Two of these carry a rover's sonar cradle, one on the tilt motor's shaft and one on a plain pin opposite, twenty a year. Both shaft ends are 20 mm across, stand 6 mm out of the joint's face and have three M4 threads on a 12 mm circle; a tube 20 mm across must rise at right angles to the axis, centred 16 mm from that face. On the motor side two rubber-sleeved pins, 8 mm across and 8 mm long, stand out of the face 21 mm from the axis, 115° to either side of upright, and must stop the cradle at about 50° of tilt, while a push on the head can bring 6.2 N m across the axis.

The hub turns a shaft end into an upright tube socket, and on one side it is also the moving half of the end stop. One shape milled from 6061 serves both sides.

It starts 2 mm off the joint's face. A 20 mm pilot, 4 mm deep, centres it on the shaft, and three M4 screws pull an 8 mm web against the shaft's end, with their heads in a 21 mm well. Tipping about the shaft's rim, 6.2 N m loads the worst screw with about 280 N.

The body is 30 mm wide with flat flanks up to 18 mm above the axis. A flank meets a sleeve when the pin's centre is 15 + 4 = 19 mm to the side, 65° from upright. That is 50° of tilt, and the flat spreads the blow along the rubber.

The tube is bonded 24 mm deep in a 20.1 mm socket with a 3.45 mm wall. The socket ends 7.5 mm above the screw well.

The model, in CadQuery:

```python
"""Tilt hub. The tilt axis is x and the tube's axis is z, upward; they cross at the origin, and the joint's face lies at x = 16."""

import cadquery as cq

CLEAR = {2.5: 2.9, 3: 3.4, 4: 4.5, 5: 5.5, 6: 6.6, 8: 9}
TUBE_PLAY = 0.1  # drawn tube strays 0.08
SHAFT_D = 20
SHAFT_OUT = 6
LINK_GAP = 2
LINK_WEB = 8
WELL_D = 21
TILT_FACE = 128
ROD_X = 112
ROD_D = 20
ROD_FOOT = 18
TILT_HUB_W, TILT_HUB_TOP = 28, 42
TILT_SEAT = TILT_FACE - ROD_X
LEAD_IN = 0.4

w = TILT_HUB_W / 2
hub = (
    cq.Workplane("YZ")
    .moveTo(-w - 1, 0)
    .threePointArc((0, -w - 1), (w + 1, 0))
    .lineTo(w + 1, ROD_FOOT)
    .lineTo(-w - 1, ROD_FOOT)
    .close()
    .extrude(w, both=True)
    .union(cq.Workplane("XY").circle(w - 0.5).extrude(TILT_HUB_TOP))
)

# Bore for the tube, with a lead-in
hub = (
    hub.copyWorkplane(cq.Workplane("XY", origin=(0, 0, TILT_HUB_TOP)))
    .circle((ROD_D + TUBE_PLAY) / 2)
    .cutBlind(ROD_FOOT - TILT_HUB_TOP)
)
hub = (
    hub.faces(">Z")
    .edges("%CIRCLE")
    .edges(cq.selectors.RadiusNthSelector(0))
    .chamfer(LEAD_IN)
)

# Where a link sits on a joint's shaft: pilot with lead-in, three screws and the well for their heads.
hub = (
    hub.copyWorkplane(cq.Workplane("YZ", origin=(TILT_SEAT - LINK_GAP, 0, 0)))
    .circle(SHAFT_D / 2)
    .cutBlind(LINK_GAP - SHAFT_OUT)
)
hub = (
    hub.faces(">X")
    .edges("%CIRCLE")
    .edges(cq.selectors.RadiusNthSelector(0))
    .chamfer(LEAD_IN)
)
hub = (
    hub.copyWorkplane(cq.Workplane("YZ", origin=(TILT_SEAT - SHAFT_OUT, 0, 0)))
    .polarArray(6, 90, 360, 3)
    .circle(CLEAR[4] / 2)
    .cutBlind(-LINK_WEB)
)
well = (
    cq.Workplane("YZ", origin=(TILT_SEAT - SHAFT_OUT - LINK_WEB, 0, 0))
    .circle(WELL_D / 2)
    .extrude(-TILT_HUB_W)
)

result = hub.cut(well)
```
